Ahead of a hollow reducer in a robot's main joint, a motor pinion drives this wheel, which turns the reducer's input. Cables pass through its middle.

Datum: the reducer's input face; the wheel lies on the motor side of it.

- Input: spigot 79.96 across, six M6 threads on a 95 circle, 11 deep.
- Pinion: 30 teeth, module 2, 20° pressure angle, 126 mm from the wheel's axis. Its teeth run from 1 mm behind the datum to 20 in front.
- A separate sleeve 70 across runs through the centre.
- Room: a 200 mm bore, 20 deep from the datum. Screw heads must fit in it too.
- Pinion torque 24 N m at peak, up to 3,500 rpm.
- Grease lubricated, sealed in.
- Two per robot, 800 a year.

The 126 mm centres and the 30-tooth pinion leave one answer: 96 teeth, 196 across the tips. That clears the 200 mm bore by 2 mm all round.

I turn the blank from 42CrMo4 that is already quenched and tempered, then finish hob it. No heat follows the cutting, so the teeth need no grinding.

The wheel is 18 mm wide, inside the pinion's width at both ends. Tooth force is 24 / 0.030 = 800 N. With a form factor of about 2.5, root stress is 800 / (18 × 2) × 2.5 = 56 MPa, low for this steel.

A recess 160 across and 10 deep takes the M6 heads, which are 6 high, within the wheel's width. It leaves an 8 mm web for the screws and a rim 13.5 mm thick under the teeth. The 80 mm bore centres on the input's spigot and stays 5 mm clear of the sleeve.

The part in build123d (millimetres):

```python
"""Centre wheel. The datum, the reducer's input face, is at z = 40; the motor side is below it."""

import math
from collections import namedtuple
from build123d import *

X, Y, Z = Vector(1, 0, 0), Vector(0, 1, 0), Vector(0, 0, 1)
DRILL_POINT = 118
PITCH = {3: 0.5, 4: 0.7, 5: 0.8, 6: 1, 8: 1.25, 10: 1.5, 12: 1.75, 16: 2}
CLEAR = {3: 3.4, 4: 4.5, 5: 5.5, 6: 6.6, 8: 9, 10: 11, 12: 13.5, 16: 17.5}
Holes = namedtuple("Holes", "at out d depth kind lead fine", defaults=("drill", 0, 0))


def polar(r, degrees):
    return r * math.cos(math.radians(degrees)), r * math.sin(math.radians(degrees))


def frame(at, z, x=None):
    """A place with its z axis given."""
    z = Vector(z).normalized()
    x = Vector(x) if x is not None else Y if abs(z.X) > 0.9 else X
    return Plane(at, x - z * x.dot(z), z).location


def spot(place, *at):
    return (place * Pos(*at)).position


def spots(place, points):
    return [spot(place, x, y, 0) for x, y in points]


def ring(place, pcd, count, start=0):
    return spots(place, [polar(pcd / 2, start + 360 * k / count) for k in range(count)])


def seats(holes, grip=0):
    """The mouths of these holes, or places that far outside them, with z pointing out of the hole."""
    return [frame(Vector(at) + holes.out * grip, holes.out) for at in holes.at]


def run_out(d):
    """How far a tap drill goes beyond the thread."""
    return 2 * PITCH[d]


def cut_holes(table):
    """Cuts a table of holes into the part that is being built."""
    cutters = []
    for holes in table.values():
        r, lead = holes.d / 2, holes.lead
        section = [(0, 0), *([(r + lead, 0), (r, -lead)] if lead else [(r, 0)]), (r, -holes.depth)]
        if holes.kind == "tap":
            core = r - PITCH[holes.d] / 2
            section += [(core, -holes.depth), (core, -holes.depth - run_out(holes.d))]
        point = r / math.tan(math.radians(DRILL_POINT / 2)) if holes.kind == "blind" else 0
        cutter = Solid.revolve(polygon([*section, (0, section[-1][1] - point)], Plane.XZ), 360, Axis.Z)
        cutters += [place * cutter for place in seats(holes)]
    if cutters:
        add(cutters, mode=Mode.SUBTRACT)


def polygon(points, plane=Plane.XY):
    return Face(Wire.make_polygon([plane.from_local_coords(p) for p in points]))


def steps(start, *lands, edge=0.5):
    """A turned contour as (radius, z): from start, each land is (diameter, where it ends). edge breaks the outside corners; in a bore it is negative."""
    points, z = [], start
    for k, (d, end) in enumerate(lands):
        for other, at, inward in ((k - 1, z, 1), (k + 1, end, -1)):
            proud = edge and (not 0 <= other < len(lands) or (d - lands[other][0]) / edge > 2.5)
            points += ([(d / 2 - edge, at), (d / 2, at + inward * abs(edge))][::inward] if proud else [(d / 2, at)])
        z = end
    return points


def half_section(outside, inside=None):
    return polygon([*outside, *(inside or [(0, outside[0][1]), (0, outside[-1][1])])[::-1]], Plane.XZ)


def level(z):
    return Pos(0, 0, z)


MODULE = 2
WHEEL_TEETH = 96
BACKLASH = 0.1
INPUT_FACE = 40
CASE_SEAT = 68
WHEEL_PCD, WHEEL_BORE, WHEEL_WEB = 95, 80, 8
INPUT_HOLES = {"face": Holes(ring(level(INPUT_FACE), WHEEL_PCD, 6), -Z, 6, 11, "tap")}
WHEEL_OUT = steps(22, (MODULE * (WHEEL_TEETH + 2), INPUT_FACE))
WHEEL_IN = steps(22, (160, INPUT_FACE - WHEEL_WEB), (WHEEL_BORE, INPUT_FACE), edge=-0.5)
WHEEL_HOLES = {"screw holes": Holes(INPUT_HOLES["face"].at, Z, CLEAR[6], WHEEL_WEB)}


def gear_face(teeth):
    """Involute teeth of 20 degrees, the first on +x."""
    r, pressure = MODULE * teeth / 2, math.radians(20)
    base, root, tip = r * math.cos(pressure), r - 1.25 * MODULE, r + MODULE
    involute = lambda a: math.tan(a) - a
    half = lambda at: math.degrees((math.pi * MODULE / 2 - BACKLASH) / (2 * r) + involute(pressure) - involute(math.acos(min(base / at, 1))))
    start, edges = max(base, root), []
    for k in range(teeth):
        on = lambda at, hand: polar(at, 360 * k / teeth + hand * half(at))
        for hand in (-1, 1):
            edges.append(Edge.make_three_point_arc(on(start, hand), on(r, hand), on(tip, hand)))
            if start > root:
                edges.append(Edge.make_line(on(root, hand), on(start, hand)))
        edges += [Edge.make_three_point_arc(on(tip, -1), on(tip + 0.3, 0), on(tip, 1)), Edge.make_line(on(root, 1), polar(root, 360 * (k + 1) / teeth - half(root)))]
    return Face(Wire(edges))


with BuildPart() as wheel:
    revolve(half_section(WHEEL_OUT, WHEEL_IN), Axis.Z)
    extrude(gear_face(WHEEL_TEETH), amount=CASE_SEAT, dir=Z, mode=Mode.INTERSECT)
    cut_holes(WHEEL_HOLES)

result = wheel.part
```
